- Centre piece of a robot's wrist: two crossing hinge axes in one plane, which also lets two leads of 4 and 3 mm pass through the middle.
- Datum: the point where the axes cross.
- Axis one: forearm lugs with inner faces 48 mm to each side. Axis two: tool lugs with inner faces 16 mm to each side.
- Every lug holds a needle bearing for an 8 mm shaft, 10 mm long. A thrust washer 1 mm thick lies against each inner face.
- Motion: ±45° about axis one, ±30° about axis two.
- Load along the forearm: 1.8 kN with full payload, 5.5 kN before the brakes slip. Twist about the forearm: 23 N m.
- 50 a year, in a greased, closed wrist.

The needles need hard, round journals. Bought hardened pins give those, so the cross only has to hold four of them in line. Its long arms end 46.9 mm and its short ones 14.9 mm from the middle, which leaves 0.1 mm of play at each washer.

The weakest place is the middle, where an 11 mm hole for a cable bush and the short pins' holes meet. At 5.5 kN each long pin carries 2.75 kN at 53 mm, or 146 N m. The section left there has a modulus of about 500 mm³, so the stress is 290 MPa. Mild steel would yield; 42CrMo4 holds. It also bears the press fit with only 2.5 mm of wall beside each long pin.

The long arms are 13 mm wide and the whole piece is 14 mm thick, so I mill it as a flat outline, with 5 mm radii at the roots of these arms. The pin holes are reamed to 7.98 mm in a jig, which keeps both axes in one plane.

The model, in build123d:

```python
"""Wrist cross."""

import math
from typing import NamedTuple
from build123d import *

X, Y, Z = Vector(1, 0, 0), Vector(0, 1, 0), Vector(0, 0, 1)
PITCH = {2: 0.4, 3: 0.5, 4: 0.7, 5: 0.8, 6: 1, 8: 1.25, 10: 1.5, 12: 1.75, 16: 1.5}  # M16 is a fine thread


class Hole(NamedTuple):
    """kind: "drill" (through), "blind", "ream", "bore" (through, H7), "seat" (blind, H7), "tap" (blind) or "tap through"; a counterbore is sink_d across and sink deep."""
    at: Vector
    way: Vector
    d: float
    depth: float
    kind: str = "drill"
    sink_d: float = 0
    sink: float = 0


def rod(at, way, d, length):
    return Solid.make_cylinder(d / 2, length, Plane(origin=at, z_dir=way))


def core_depth(hole):
    return hole.depth + 1.5 * PITCH[hole.d] + 0.2 if hole.kind == "tap" else hole.depth


def bores(holes):
    """The rooms that holes take."""
    rooms = [rod(h.at, h.way, h.d, h.depth) for h in holes]
    rooms += [rod(h.at, h.way, round(h.d - PITCH[h.d], 1), core_depth(h)) for h in holes if h.kind == "tap"]
    return rooms + [rod(h.at, h.way, h.sink_d, h.sink) for h in holes if h.sink]


def cut(rooms):
    add(rooms, mode=Mode.SUBTRACT)


def drill(holes):
    cut(bores(holes))


def outline(circles, plane=Plane.XY):
    """The face inside a band drawn anticlockwise round circles (u, v, radius); radius 0 is a sharp corner, a negative one a hollow."""
    spans = []
    for (u0, v0, r0), (u1, v1, r1) in zip(circles, circles[1:] + circles[:1]):
        angle = math.atan2(v1 - v0, u1 - u0) - math.acos((r0 - r1) / math.hypot(u1 - u0, v1 - v0))
        out = Vector(math.cos(angle), math.sin(angle))
        spans.append((Vector(u0, v0) + out * r0, Vector(u1, v1) + out * r1, Vector(-out.Y, out.X)))
    edges = []
    for (a, b, along), (c, _, _) in zip(spans, spans[1:] + spans[:1]):
        edges += [Edge.make_line(a, b)] + ([Edge.make_tangent_arc(b, along, c)] if (c - b).length > 1e-6 else [])
    return plane * Face(Wire(edges))


def across_z(z):
    return Plane.XY.offset(z)


EAR_X = 48
PIN_D = 8
THRUST_WASHER = (8.2, 15, 1)
PIN_SEAT, CROSS_PLAY = PIN_D - 0.02, 0.1  # an undersize dowel reamer
CROSS_HALF, CROSS_ARM, CROSS_HIGH, CROSS_BUSH = 16, 6.5, 14, (9, 11)
CROSS_ENDS = [face - THRUST_WASHER[2] - CROSS_PLAY for face in (EAR_X, CROSS_HALF)]
CROSS_HOLES = ([Hole(X * sx * CROSS_ENDS[0], -X * sx, PIN_SEAT, 14, "ream") for sx in (1, -1)] + [Hole(Y * sy * CROSS_ENDS[1], -Y * sy, PIN_SEAT, CROSS_ENDS[1] - 3.5, "ream") for sy in (1, -1)]
               + [Hole(Z * CROSS_HIGH / 2, -Z, CROSS_BUSH[1], CROSS_HIGH)])

(long, short), hub = CROSS_ENDS, 12
quarter = [(long - 1, CROSS_ARM - 1, 1), (hub + 5, CROSS_ARM + 5, -5), (hub - 2, short - 2, 2)]
half = quarter + [(-u, v, r) for u, v, r in quarter[::-1]]
with BuildPart() as cross:
    extrude(outline(half + [(-u, -v, r) for u, v, r in half], across_z(-CROSS_HIGH / 2)), CROSS_HIGH, Z)
    drill(CROSS_HOLES)

result = cross.part
```
